Free-running wheel for a robot that travels along pool floors. Nothing drives it; it only has to roll easily, under water, among sand.

Measured from the axle's centre, the floor is 25 mm below. The axle is a fixed acetal pin, 6 mm in diameter. The wheel runs between two cheeks, 15.2 mm apart at their top and 15.8 mm apart at the axle, under a plate whose lower face is 26.5 mm up. The cheeks are 23 mm wide, so the outer part of the wheel shows on both sides.

Under water each wheel carries a newton or so at 0.3 m/s. On land, a robot full of water may be set down on one wheel with 60 N. There is no grease, and no seal that sand could not defeat. Chlorinated water, sun. We need 120,000 a year, so keep it to one piece.

The wheel turns at only 115 rpm under a newton, so a plain bore lubricated by water is enough. PP does not absorb water and runs well on the acetal pin. Even at 60 N the bore sees 60 / (6 x 15) = 0.7 MPa.

The bore is 6.24 mm in the middle and 6.4 mm at its ends. That play lets sand wash out instead of jamming.

The wheel is 50 mm in diameter and 14 mm wide. The hub is 15 mm long, so on a wheel that runs straight it meets the cheeks before the rim does. A solid rim would sink and cool slowly; this one is hollowed from the back to 2.3 mm walls, with five thin ribs between tread and inner ring. One face stays closed.

A 2.4 mm web joins hub and rim and has five 8.6 mm holes. The mould parts in the middle of the tread, where the diameter is largest, and needs no slides.

The model, in OpenSCAD:

```openscad
// Wheel. Its closed face looks along +z; the rim is cored from the back.

$fn = 96;

RIB_DRAFT = 0.6;
WHEEL_R = 25;
WHEEL_WIDTH = 14;
WHEEL_RING = 15.5;
WHEEL_HOLE = 8.6;
WHEEL_HOLE_R = 10.8;
WHEEL_HOLES = 5;
AXLE = 6;
HUB_WIDTH = 15;

half = WHEEL_WIDTH / 2;
hub = HUB_WIDTH / 2;
bore = AXLE / 2 + 0.12;
wall = 2.3;

TREAD_DROP = 0.15;    // the tread is crowned: lower at its edges
TREAD_FILLET = 1.2;

// The rounded upper edge of the tread, from the tread to the face.
function tread_edge(r = TREAD_FILLET, steps = 24) =
    let (slope = atan(TREAD_DROP / half),
         x = WHEEL_R - TREAD_DROP - r * (1 - sin(slope)) / cos(slope))
    [for (i = [0 : steps])
        let (t = slope + (90 - slope) * i / steps)
        [x + r * cos(t), half - r + r * sin(t)]];

// A drafted rib along x from x0 to x1; thick is measured at its tip.
module rib(x0, x1, root, tip, thick) {
    draft = (root - tip) * tan(RIB_DRAFT);
    length = x1 - x0 - 2 * draft;
    translate([(x0 + x1) / 2, 0, tip])
        linear_extrude(height = root - tip,
                       scale = [(x1 - x0) / length, (thick + 2 * draft) / thick])
            square([length, thick], center = true);
}

module section() {
    edge = tread_edge();
    last = len(edge) - 1;
    polygon(concat(
        [[bore, 0], [bore + 0.08, -hub], [bore + wall, -hub], [bore + wall + 0.2, -1.2],
         [WHEEL_RING - 0.2, -1.2], [WHEEL_RING, -half],
         [WHEEL_RING + wall - 0.2, -half], [WHEEL_RING + wall, half - wall],
         [WHEEL_R - wall - 0.3, half - wall], [WHEEL_R - wall - 0.1, -half]],
        [for (i = [last : -1 : 0]) [edge[i][0], -edge[i][1]]],
        [[WHEEL_R, 0]],
        edge,
        [[WHEEL_RING, half], [WHEEL_RING - 0.2, 1.2],
         [bore + wall + 0.2, 1.2], [bore + wall, hub], [bore + 0.08, hub]]
    ));
}

module wheel() {
    difference() {
        union() {
            rotate_extrude($fn = 192) section();
            for (k = [0 : WHEEL_HOLES - 1])
                rotate([0, 0, (k + 0.5) * 360 / WHEEL_HOLES])
                    rib(WHEEL_RING + 1, WHEEL_R - 1, half - 1, 1 - half, 1.1);
        }
        for (k = [0 : WHEEL_HOLES - 1])
            rotate([0, 0, k * 360 / WHEEL_HOLES])
                translate([WHEEL_HOLE_R, 0, 0])
                    cylinder(r = WHEEL_HOLE / 2, h = 4, center = true);
    }
}

wheel();
```
